A gripper lifts a microplate by its long edges. On one side the instrument's carrier leaves only a single notch, and this finger works there. Zero is the middle of the plate at its underside; the plate's edge lies 42.74 mm out.

- Notch: 16 mm wide, reaching 8 mm out from the plate's edge, 5 mm in under the plate and 3 mm down. The carrier's walls rise 4 mm above the plate's underside.
- Jaw: a flat face 36 mm wide, 48 mm out when open, from height 28.5 to 60. Its M3 threads are at y ±11.5, heights 34 and 46.5.
- Open, the finger must pass the plate's edge with at least 1.5 mm to spare; shut, it must carry the plate from beneath.
- The plate weighs 0.15 kg; the jaw presses with 6 N.
- Reagents and wipes reach it. One per gripper, 400 a year.

A thin, stiff blade that resists reagents points to 1 mm stainless 304, laser-cut, with its lip formed over a mandrel, then tumbled and passivated.

The lip reaches 3 mm inward. Shut, it lies under the plate's edge, so the plate hangs on metal and not on friction. Open, its end is 45 mm out and clears the edge by 2.3 mm.

The blade is 40 mm wide at the jaw for its four screws. It tapers to 11 mm at the tip, and 4 mm above the plate's underside, where the carrier's walls end, it is 13.2 mm wide in a 16 mm notch once the plate lies on the lip. The lip goes in and out 1 mm lower, clear of the plate; the blade is then 14.3 mm wide there, which leaves 0.8 mm a side. A taper keeps more width where the bending grows than a narrow strip would.

The grip bends it most at the lower screws: 6 N x 33 mm over (40 - 6.8) x 1²/6 mm³ is 36 MPa, far below yield.

The part in FreeCAD (millimetres):

```python
"""Narrow finger, drawn open. x runs out from the plate's middle and y along its edge.
The plate's underside, the brief's zero height, is at z = 181, the top of the lip."""

import FreeCAD as App
import Part
from FreeCAD import Vector

X, Y = Vector(1, 0, 0), Vector(0, 1, 0)
JAW_TOP = 236
NOSE_X = 48
FINGER_T = 1
FINGER_W = 20
FINGER_Z = 180
FINGER_LIP = 3
TIP_W = 5.5


def paired(points):
    """The corners of one half, followed by their mirror images."""
    return [*points, *[(-p[0], *p[1:]) for p in reversed(points)]]


def prism(points, axis, start, end):
    """Extrudes a closed outline through corners (u, v) or (u, v, radius),
    drawn in (y, z) or (x, z), along the third axis."""
    way = {"x": X, "y": Y}[axis] * (end - start)
    corners = [Vector(start, p[0], p[1]) if axis == "x" else Vector(p[0], start, p[1]) for p in points]
    solid = Part.Face(Part.makePolygon(corners + corners[:1])).extrude(way)
    for corner, p in zip(corners, points):
        if len(p) > 2:
            middle = corner + way * 0.5
            edges = [e for e in solid.Edges if e.CenterOfMass.distanceToPoint(middle) < 1e-4]
            solid = solid.makeFillet(p[2], edges)
    return solid


CLEARANCE = {2.5: 2.9, 3: 3.4, 4: 4.5, 5: 5.5}
BOTH = (-1, 1)


def square(pitch, pitch_v=None):
    return [(i * pitch / 2, j * (pitch_v or pitch) / 2) for i in BOTH for j in BOTH]


FINGER_SCREWS = [Vector(NOSE_X + FINGER_T, u, 221.3 + v) for u, v in square(23, 12.5)]


def finger(half, lips):
    """A stainless blade whose lips catch the plate from underneath."""
    knee = FINGER_Z + 2 * FINGER_T
    blade = prism(paired([(FINGER_W, JAW_TOP, 1), *half]), "x", NOSE_X, NOSE_X + FINGER_T)
    section = [
        (NOSE_X + FINGER_T, knee + 1),
        (NOSE_X + FINGER_T, FINGER_Z, 2 * FINGER_T),
        (NOSE_X - FINGER_LIP, FINGER_Z),
        (NOSE_X - FINGER_LIP, FINGER_Z + FINGER_T),
        (NOSE_X, FINGER_Z + FINGER_T, FINGER_T),
        (NOSE_X, knee + 1),
    ]
    for y0, y1 in lips:
        blade = blade.fuse(prism(section, "y", y0, y1))
    holes = [Part.makeCylinder(CLEARANCE[3] / 2, FINGER_T, p, -X) for p in FINGER_SCREWS]
    return blade.cut(holes).removeSplitter()


result = finger([(FINGER_W, 209, 2), (TIP_W, FINGER_Z + 3), (TIP_W, FINGER_Z + 2.5)], [(-TIP_W, TIP_W)])
Part.show(result)
```
